A drone's granule hopper hangs by its shoulders on two rails, and four of these parts lie between. Datum: the middle of the rail's top, y toward the hopper.
- Rail: flat top, 20 mm wide. The part is glued to it before the hopper comes.
- Hopper: a plastic shoulder 12 mm above the rail, a gap that bolted spacers also keep. It is flat from the hopper's side wall, at y 38, out to about y 0.
- Load: 30 kg of granules and about 5 kg of hopper and spreader. At twice their weight, in full thrust, each part takes up to 172 N.
- The hopper is lowered in from above, and should not knock against the rail.
- Fertiliser, sun, washing, vibration.
- Make 4,000 a year.

The part has to fill a 12 mm gap and stay soft between plastic and metal. A block of EPDM does that, and stands sun and fertiliser. At 12 mm thick it just fills the gap, and takes load as the shoulder settles beside the spacers.

It is 70 mm long. Only about 10 mm of the rail's width lies under the flat of the shoulder, so 172 N spreads over 700 mm², or 0.25 MPa, which is mild for rubber.

Toward the hopper it overhangs the rail by 25 mm and ends 3 mm short of the side wall. Its centre thus lies 2.5 mm beyond the rail's edge, and only the glue keeps it from tipping off while the hopper is away. The hopper can be lowered past it, and if it shifts sideways it meets rubber before the rail. The corners are rounded to 4 mm. With 4,000 plain blocks a year, a steel-rule die is the quick way to cut them from sheet.

CAD program (CadQuery, mm):

```python
"""Hopper seat. The origin is the middle of the rail's top, but the hopper lies toward -y.
RAIL_Y and WAIST_Y are the distances of the rail's middle and the hopper's side wall from the drone's middle."""

import cadquery as cq

RAIL_Y = 190
RAIL_W = 20
SEAT_T = 12
SEAT_L = 70
SEAT_R = 4
WAIST_Y = 152

y0 = WAIST_Y + 3 - RAIL_Y
y1 = RAIL_W / 2

seat = (
    cq.Workplane("XY", origin=(0, y0, 0))
    .box(SEAT_L, y1 - y0, SEAT_T, centered=(True, False, False))
    .edges("|Z")
    .fillet(SEAT_R)
)

result = seat
```
